Each of a motor's twelve stator teeth is a stack of 0.35 mm sheets. The sheets near both ends must make room for a plastic insulator that plugs into the stack; this is that sheet. Radii are from the motor's axis, widths across the tooth's centreline.

- The joined core measures 30 inside and 56.08 outside, 30° to a segment.
- Full sheets beside it: tooth 5 wide, yoke's flat at radius 24.2.
- Insulator: a skirt 0.8 thick down each flank, flush with the 5 mm tooth, from radius 15.4 to 25.0. At the yoke it spreads to 4.5 each side, and below radius 16.2 to 3.2. A peg 1.3 across sits at radius 22.
- Neighbouring segments locate on each other at radius 26.5, with a half-round form 1.2 across.
- Sheets lock to each other at radii 18.5 and 25.2.
- A 1.5 mm pin slides along the back, 1 mm deep, as the core is fitted.
- 6.48 million a year.

The sheet carries alternating flux, so it is electrical steel, M270-35A, stamped and stacked in a progressive die.

Two 0.8 mm skirts have to fit within the 5 mm tooth with 0.05 of play each, so the tooth here is 3.3 wide. The skirts also fill the corners where a shoe would be, so the tooth runs straight to the bore. The yoke is cut back to radius 25.05, out to 4.55 each side, for the skirts' upper ends.

The peg's hole is 1.4 across and leaves 0.95 of steel on either side. Two half-sheared pegs, 0.2 high, press into the next sheet's pits 0.02 tight, so no glue or weld is needed.

One edge has a tongue 1.16 across and the other a 1.2 groove. The keyway in the back is 1.55 wide, for the pin.

CAD program (CadQuery, mm):

```python
"""End lamination."""

from math import cos, radians, sin
import cadquery as cq

SHRINK = 0.08
PLAY = 0.02
TEETH = 12
CORE_D = 56
BORE_D = 30
SHEET = 0.35
TOOTH_W, SHOE_Y, YOKE_Y, SLOT_R = 5, 16.2, 24.2, 0.35
TONGUE_AT_R, TONGUE_D, PEG_Y, PEG_HOLE_D = 26.5, 1.2, 22, 1.4
INTERLOCK_Y, INTERLOCK_D, INTERLOCK_H, INTERLOCK_PRESS = (18.5, 25.2), 1.2, 0.2, 0.02
KEY_D = 1.5
KEY_PLAY = 0.05
KEYWAY_DEPTH = 1.1
SKIRT_T = 0.8
SKIRT_PLAY = 0.05
OUTER_WALL = (9, 25.4, 3.5)


def polar(r, angle):
    return r * cos(radians(angle)), r * sin(radians(angle))


HALF_PITCH = 180 / TEETH


def segment():
    """One tooth with its share of the yoke, pointing along y: a tongue on one edge, a groove in the other, and a keyway in its back.
    An end sheet has no shoe, and stands back from the slot to make room for the insulator's skirt."""
    reach, back = CORE_D, SKIRT_T + SKIRT_PLAY
    outer_r, bore_r = (CORE_D + SHRINK) / 2, BORE_D / 2
    right, left = 90 - HALF_PITCH, 90 + HALF_PITCH

    sector = (
        cq.Workplane("XY")
        .moveTo(*polar(bore_r, right))
        .lineTo(*polar(outer_r, right))
        .threePointArc((0, outer_r), polar(outer_r, left))
        .lineTo(*polar(bore_r, left))
        .threePointArc((0, bore_r), polar(bore_r, right))
        .close()
        .extrude(SHEET)
    )

    slot_x = (TOOTH_W + reach) / 2
    slots = (
        cq.Workplane("XY")
        .pushPoints([(x, (SHOE_Y + YOKE_Y) / 2) for x in (-slot_x, slot_x)])
        .rect(reach, YOKE_Y - SHOE_Y)
        .extrude(SHEET)
    )

    relief = (OUTER_WALL[0] - TOOTH_W) / 2 + back + SKIRT_PLAY
    relief_x = (TOOTH_W - 2 * back + relief) / 2
    reliefs = (
        cq.Workplane("XY")
        .pushPoints([(x, YOKE_Y / 2 + back) for x in (-relief_x, relief_x)])
        .rect(relief, YOKE_Y)
        .extrude(SHEET)
        .edges("|Z")
        .fillet(SLOT_R)
    )

    tongue = cq.Workplane("XY").moveTo(*polar(TONGUE_AT_R, left)).circle(TONGUE_D / 2 - PLAY).extrude(SHEET)
    groove = cq.Workplane("XY").moveTo(*polar(TONGUE_AT_R, right)).circle(TONGUE_D / 2).extrude(SHEET)
    keyway = cq.Workplane("XY").moveTo(0, CORE_D / 2).rect(KEY_D + KEY_PLAY, 2 * KEYWAY_DEPTH).extrude(SHEET)

    return sector.cut(slots).cut(reliefs).union(tongue).cut(groove).cut(keyway)


spots = [(0, y) for y in INTERLOCK_Y]
peg_hole = cq.Workplane("XY").moveTo(0, PEG_Y).circle(PEG_HOLE_D / 2).extrude(SHEET)
dimples = cq.Workplane("XY").pushPoints(spots).circle(INTERLOCK_D / 2).extrude(INTERLOCK_H)
bumps = (
    cq.Workplane("XY")
    .workplane(offset=SHEET)
    .pushPoints(spots)
    .circle((INTERLOCK_D + INTERLOCK_PRESS) / 2)
    .extrude(INTERLOCK_H)
)

result = segment().cut(peg_hole).cut(dimples).union(bumps)
```
